- Joins a plastic forearm shell to a small ball carriage. 200 a year.
- Datum: the carriage's middle; x runs along the forearm toward the hand.
- Carriage side: 27 mm wide, 45.4 long, four M3 threads on a 20 x 20 square.
- Shell side, a flat seat: M4 screws come out of the shell at x = -85 and -36, and the shell has an M4 threaded insert at x = 31. Two stiffening hoops at x = -86.5 and -23.5 need support out to 38 mm each side. A moulding scar stands up at x = -60.5.
- A strap 42 mm wide, centred on x = -51, passes along both sides, 14 mm from the centreline.
- On the carriage side an 8 mm brake pad rubs from x = -90.5 to -30.5, 7 mm off the centreline.
- Load: 88 N on the shell at x = -51, from any side.

All the interfaces lie on two parallel faces, so a flat plate does it: 6.35 mm 6061-T6, laser-cut, then drilled and counterbored. It is light, and anodising gives the brake pad a hard track.

The load bends it most at the first carriage screws: 88 N x 41 mm = 3.6 N m. Counting only the 20 mm of width that the counterbores leave, that is 27 MPa.

The body is 27 mm wide where the strap passes, and widens to 32 mm at the carriage. Two pairs of arms reach 39 mm out under the hoops. If each hoop takes half the load on one side, an arm about 12 mm wide sees 13 MPa.

The carriage's screw heads sink 3.3 mm into the shell side, and the screw at x = 31 is countersunk from the other. The two M4 threads lie on the centreline, so the pad runs beside them. A relief, 8 mm across and 1 mm deep, clears the moulding scar and lets the shell sit flat.

The part in CadQuery (millimetres):

```python
"""Shoe. The carriage's middle, the brief's datum, is at x = 232 here; z = 0 is the shell side, z = SHOE_T the carriage side."""

import cadquery as cq

SHOE_FROM = 136
SHOE_TO = 272
SHOE_W = 27
SHOE_T = 6.35
DOME_SCREW_X = 263
CARRIAGE_X = 232
CARRIAGE_HOLES = 20
SHELL_SCREWS = (147, 196)
SPRUE_X, SPRUE_RELIEF_D, SPRUE_RELIEF = sum(SHELL_SCREWS) / 2, 8, 1  # the shoe is relieved under the scar of the shell's sprue
RIB_X = (145.5, 208.5)
RIB_FOOT = 38
SHOE_ARM_W = 12
SINK = {3: 6.72, 4: 8.96, 5: 11.2, 6: 13.44}  # heads of ISO 10642


def across(width):
    return -width / 2, width / 2


CARRIAGE_SCREWS, CARRIAGE_SEAT = [(CARRIAGE_X + x, y) for x in across(CARRIAGE_HOLES) for y in across(CARRIAGE_HOLES)], 3.3


def shoe_outline():
    """The corners (x, y, radius) of the shoe, in order."""
    w, wide, arm, far = SHOE_W / 2, CARRIAGE_HOLES / 2 + 6, RIB_FOOT + 1, CARRIAGE_X + CARRIAGE_HOLES / 2 + 6
    wrist, palm = RIB_X[0] + SHOE_ARM_W / 4, RIB_X[1] - SHOE_ARM_W / 4
    half = [(SHOE_FROM, w, 2), (wrist - SHOE_ARM_W + 3, arm, 3), (wrist + 3, arm, 3), (wrist + 6, w, 4), (palm - 2, w, 3), (palm - 2, arm, 3), (palm + SHOE_ARM_W - 3, arm, 3), (palm + SHOE_ARM_W, wide, 4),
            (far, wide, 6), (SHOE_TO, 8, 5)]
    return half + [(x, -y, r) for x, y, r in half[::-1]]


corners = shoe_outline()
shoe = cq.Workplane("XY").polyline([(x, y) for x, y, _ in corners]).close().extrude(SHOE_T)
for x, y, radius in corners:
    shoe = shoe.edges("|Z").edges(cq.selectors.NearestToPointSelector((x, y, SHOE_T / 2))).fillet(radius)

# from the carriage side
shoe = (
    shoe.copyWorkplane(cq.Workplane("XY", origin=(0, 0, SHOE_T)))
    .pushPoints([(x, 0) for x in SHELL_SCREWS])
    .hole(4)
    .pushPoints([(DOME_SCREW_X, 0)])
    .cskHole(4.5, SINK[4] + 0.6, 90)
    .pushPoints(CARRIAGE_SCREWS)
    .hole(3.4)
)

# from the shell side
shoe = (
    shoe.copyWorkplane(cq.Workplane("XY"))
    .pushPoints(CARRIAGE_SCREWS)
    .circle(6 / 2)
    .cutBlind(CARRIAGE_SEAT)
    .copyWorkplane(cq.Workplane("XY"))
    .pushPoints([(SPRUE_X, 0)])
    .circle(SPRUE_RELIEF_D / 2)
    .cutBlind(SPRUE_RELIEF)
)

result = shoe
```
